An aluminium frame connector pulls a strut against a post with one screw. This part sits in the post's slot and takes the screw's pull.

- Slot, measured from the post's face: mouth 8.2 mm wide (8.0 at the tightest), lips 4.5 mm thick, floor at 12.25 mm. It is 20 mm wide under the lips, and the floor is flat over at least 8 mm.
- It goes in through the mouth anywhere along the slot, and must not turn with the screw.
- Screw: M6 × 1, square to the face on the slot's centreline. Its tip ends 9 mm below the face.
- Pull: 12.3 kN, carried by the aluminium lips.
- It holds itself up in an upright slot by a captive 5 mm ball pressed on the floor. The ball's spring is 4.2 mm across, 3.8 mm long with the ball fully out, and must stay above 2.1 mm. The ball must be able to sink flush.
- Indoors, sometimes damp. 200,000 a year.

The mouth is narrower than any useful shoulder, so the part enters on edge and rolls upright. Its 7.5 mm height passes the mouth, and curved flanks clear the floor as its 13.2 mm width swings round. A 7.8 mm rib, 0.8 mm high, then lies in the mouth and stops rotation.

One section throughout suits cold-drawn C45 bar, cut into 23 mm lengths and nickel plated against damp. The shoulders put about 94 mm² on the lips, or 130 MPa on average. The M6 hole is 7.5 mm from one end, which leaves room for the ball 10.5 mm away. That offset loads the short end harder: about 270 MPa at its edge, twice the average. Common profile alloy, EN AW-6063 T66, yields at about 200 MPa, so the lips will dent there. Even spread evenly about the screw, over 14.4 mm of length, the pull makes about 200 MPa, which leaves no reserve. As drawn, then, the part misses the pull. The short end must grow from 7.5 to 11.5 mm, which makes the nut 27 mm long and leaves the ball where it is. The average then falls to about 111 MPa and the edge, with the screw 2 mm off the middle of the bearing, to about 160 MPa. Before release, tighten sample joints with the longer nut to the full 12.3 kN and measure the dents.

The ball's pocket is 5.1 mm across. Its step, 3.7 mm deep, stops the ball just as it goes flush, before the spring is solid. A 4.4 mm well guides the spring and leaves 0.8 mm of floor. The rim is staked in to about 4.5 mm, so the ball stands 1.4 mm out and cannot leave. The gap behind the nut is 1.05 mm, so the ball always presses.

The model, in CadQuery:

```python
"""Slot nut.

The rib's face lies on z = 0, 3.7 mm below the post's face.
z points out of the slot, which runs along y.
"""

from math import cos, radians, sin, sqrt
import cadquery as cq

NUT_LENGTH = 23
NUT_WIDTH = 13.2
NUT_HEIGHT = 7.5
NUT_SHORT_END = 7.5  # from the screw's axis
RIB_WIDTH = 7.8  # lies in the mouth of slot I8
RIB_HEIGHT = 0.8
RIB_R = 0.5
RIB_FOOT_R = 0.2
WING_R = 0.4  # tips of the shoulders
WING_SWEEP = 121  # from the shoulder round into the flank
BACK_WIDTH = 4.4
BACK_R = 1.5
NUT_EDGE_R = 0.3
NUT_SINK_D = 6.2
BALL_D = 5  # only its crown stands out
BALL_OFFSET = 10.5  # from the screw's axis
BALL_PROUD = 1.4
POCKET_D = 5.1
POCKET_DEPTH = 3.7  # its step stops the ball before the spring is solid
WELL_D = 4.4  # guides the spring
WELL_DEPTH = 6.7
STAKE_LIP = 0.6  # depth of the rim that closes over the ball
STAKE_D = 6.2  # mark of the ring punch, which runs out in the flanks
STAKE_DEPTH = 0.4
SCREW_D = 6  # the tapped M6 thread is drawn plain
BALL_SUNK = BALL_D / 2 - BALL_PROUD  # its centre, under the nut's back
MOUTH_R = sqrt((BALL_D / 2) ** 2 - BALL_SUNK**2)


def nut_section():
    """The cold-drawn bar: rib, shoulders, curved flanks and back."""
    rib = (RIB_WIDTH / 2, 0)
    foot = (RIB_WIDTH / 2, -RIB_HEIGHT)
    shoulder = (NUT_WIDTH / 2 - WING_R, -RIB_HEIGHT)
    heel = (BACK_WIDTH / 2, -NUT_HEIGHT)

    def tip(sweep):
        """Point on the wing's tip, this many degrees on from the shoulder."""
        a = radians(sweep)
        return (shoulder[0] + WING_R * sin(a), shoulder[1] - WING_R + WING_R * cos(a))

    return (
        cq.Workplane("XZ", origin=(0, NUT_SHORT_END, 0))
        .moveTo(0, 0)
        .lineTo(*rib)
        .lineTo(*foot)
        .lineTo(*shoulder)
        .threePointArc(tip(WING_SWEEP / 2), tip(WING_SWEEP))
        .tangentArcPoint(heel, relative=False)
        .lineTo(0, -NUT_HEIGHT)
        .mirrorY()
    )


staked = True

rib_feet = cq.selectors.BoxSelector(
    (-RIB_WIDTH / 2 - 0.1, -NUT_LENGTH, -RIB_HEIGHT - 0.1),
    (RIB_WIDTH / 2 + 0.1, NUT_LENGTH, -RIB_HEIGHT + 0.1),
)
nut = (
    nut_section()
    .extrude(NUT_LENGTH)
    .edges("|Y and >Z")
    .fillet(RIB_R)
    .edges("|Y")
    .edges(rib_feet)
    .fillet(RIB_FOOT_R)
    .edges("|Y and <Z")
    .fillet(BACK_R)
    .faces("|Y")
    .edges()
    .fillet(NUT_EDGE_R)
    .faces(">Z")
    .workplane(origin=(0, 0, 0))
    .cskHole(SCREW_D, NUT_SINK_D, 90)  # M6
)

back = cq.Workplane("XY", origin=(0, -BALL_OFFSET, -NUT_HEIGHT))
lip = STAKE_LIP if staked else 0
nut = nut.cut(back.circle(WELL_D / 2).extrude(WELL_DEPTH))
nut = nut.cut(back.workplane(offset=lip).circle(POCKET_D / 2).extrude(POCKET_DEPTH - lip))
if staked:
    centre = back.plane.origin
    axis = cq.Vector(0, 0, 1)
    nut = nut.cut(cq.Workplane(obj=cq.Solid.makeCone(MOUTH_R, POCKET_D / 2, lip, centre, axis)))
    nut = nut.cut(cq.Workplane(obj=cq.Solid.makeTorus(STAKE_D / 2, STAKE_DEPTH, centre, axis)))

result = nut
```
